Inside a miniature slide switch, one loose metal piece joins the middle terminal to either of its neighbours. That is the part to design, 5 million a year.

Heights are from the floor. Three blades stand in line at 2.0 mm pitch, each 0.3 mm thick, 1.4 mm wide and 1.0 mm high. Their side and top edges are ramped, 0.07 mm a face over 0.25 mm. The slider that carries the piece has a pocket 2.55 mm long, 1.0 mm wide and 2.1 mm from floor to roof. Its centre moves 1.0 mm either side of the middle blade. Below height 1.25 the pocket's end walls are open for 0.25 mm each side of the centreline, so they can push only outside that.

It carries 0.3 A at 6 V with low, steady resistance, must never touch both outer blades, and should drag less than 0.4 N. The blades enter from below, up to 0.15 mm off line. Contacts are lubricated; use is dry, for some 7,300 strokes.

A U that pinches each blade on both faces makes its own contact force, whatever the height of the floor. It is 0.1 mm phosphor bronze in spring temper, blanked, closed over a mandrel and silver plated.

Length comes first: the outer blades are 2.6 mm apart, so 2.4 mm leaves a 0.2 mm break. A 0.2 mm slit from the free edge parts each jaw into two 1.1 mm fingers, one for each blade. That is also the distance between neighbouring flats, so a finger has no step to climb.

The jaws lean in 8° and are formed 2.7° further shut. I estimate 0.85 N on a blade, both faces together, to be measured. Drag is then 2 x 0.85 x 0.15 = 0.26 N, and stress at the back 0.42 x 1.46 / (1.2 x 0.1² / 6) = 310 MPa.

Lips flared 35° catch a blade that is off line. They also reach outside the open part of the pocket's ends, so the slider pushes above and below the contact.

The model, in FreeCAD:

```python
"""Contact clip, drawn gripping a blade; its origin is on top of its back, about 2.05 mm above the floor."""

import FreeCAD as App
import Part
from FreeCAD import Vector
from math import cos, radians, sin

PITCH = 2.0
PLAY = 0.1  # a side, round the slider
SHEET = 0.4
NOTCH_DEPTH = 3.2
PIN_T = 0.3
BLADE_W = 1.4
RAMP_L = 0.25  # coined lead-in for the clip on the blade's sides and top
COVER_DEPTH = SHEET + PLAY
COVER_T = 0.6
BODY_H = NOTCH_DEPTH - PLAY - COVER_DEPTH - COVER_T
POCKET_W = 1.0
CLIP_T = 0.1
CLIP_R = 2 * CLIP_T
FINGER_W = PITCH - BLADE_W + 2 * RAMP_L  # spans from one blade's flat to the next, so it has no step to climb
SLIT_W = 0.2  # parts each jaw into a finger for each blade
SLIT_DEPTH = 0.6
CLIP_L = 2 * FINGER_W + SLIT_W  # shorter than the gap between the outer blades, so it breaks before it makes
JAW_L = 1.15
JAW_LEAN = 8
LIP_L = 0.25
LIP_FLARE = 35
CLIP_MID_R = CLIP_R + CLIP_T / 2
CLIP_BACK = PIN_T + CLIP_T + 2 * (JAW_L * sin(radians(JAW_LEAN)) + CLIP_MID_R * (1 - 2 * cos(radians(JAW_LEAN))))


def polar(start, length, angle):
    return start + Vector(0, length * cos(radians(angle)), length * sin(radians(angle)))


def bend(centre, radius, start, end):
    return Part.Arc(
        polar(centre, radius, start),
        polar(centre, radius, (start + end) / 2),
        polar(centre, radius, end),
    )


# centres of the two bends
shoulder = Vector(0, CLIP_BACK / 2, -CLIP_R - CLIP_T)
contact = polar(polar(shoulder, 2 * CLIP_MID_R, -JAW_LEAN), JAW_L, -90 - JAW_LEAN)

# ends of the contact bend, on the sheet's outer and inner faces
lip_outer = polar(contact, -CLIP_R, LIP_FLARE)
lip_inner = polar(contact, -CLIP_R - CLIP_T, LIP_FLARE)

back_outer = Vector(0, 0, 0)
back_inner = Vector(0, 0, -CLIP_T)
tip_outer = polar(lip_outer, LIP_L, LIP_FLARE - 90)
tip_inner = polar(lip_inner, LIP_L, LIP_FLARE - 90)

profile = [
    Part.LineSegment(back_outer, polar(shoulder, CLIP_R + CLIP_T, 90)),
    bend(shoulder, CLIP_R + CLIP_T, 90, -JAW_LEAN),
    Part.LineSegment(polar(shoulder, CLIP_R + CLIP_T, -JAW_LEAN), polar(contact, -CLIP_R, -JAW_LEAN)),
    bend(contact, -CLIP_R, -JAW_LEAN, LIP_FLARE),
    Part.LineSegment(lip_outer, tip_outer),
    Part.LineSegment(tip_outer, tip_inner),
    Part.LineSegment(tip_inner, lip_inner),
    bend(contact, -CLIP_R - CLIP_T, LIP_FLARE, -JAW_LEAN),
    Part.LineSegment(polar(contact, -CLIP_R - CLIP_T, -JAW_LEAN), polar(shoulder, CLIP_R, -JAW_LEAN)),
    bend(shoulder, CLIP_R, -JAW_LEAN, 90),
    Part.LineSegment(polar(shoulder, CLIP_R, 90), back_inner),
    Part.LineSegment(back_inner, back_outer),
]
face = Part.Face(Part.Wire([curve.toShape() for curve in profile]))
half = face.translated(Vector(-CLIP_L / 2, 0, 0)).extrude(Vector(CLIP_L, 0, 0))
clip = half.fuse(half.mirror(Vector(0, 0, 0), Vector(0, 1, 0))).removeSplitter()

# round at the top, open at the lips
slit_left = Vector(-SLIT_W / 2, -POCKET_W, -SLIT_DEPTH - SLIT_W / 2)
slit_top = Vector(0, -POCKET_W, -SLIT_DEPTH)
slit_right = Vector(SLIT_W / 2, -POCKET_W, -SLIT_DEPTH - SLIT_W / 2)
slit_end_right = Vector(SLIT_W / 2, -POCKET_W, -SLIT_DEPTH - BODY_H)
slit_end_left = Vector(-SLIT_W / 2, -POCKET_W, -SLIT_DEPTH - BODY_H)
slit_profile = [
    Part.Arc(slit_left, slit_top, slit_right),
    Part.LineSegment(slit_right, slit_end_right),
    Part.LineSegment(slit_end_right, slit_end_left),
    Part.LineSegment(slit_end_left, slit_left),
]
slit = Part.Face(Part.Wire([curve.toShape() for curve in slit_profile])).extrude(Vector(0, 2 * POCKET_W, 0))

result = clip.cut(slit)
Part.show(result)
```
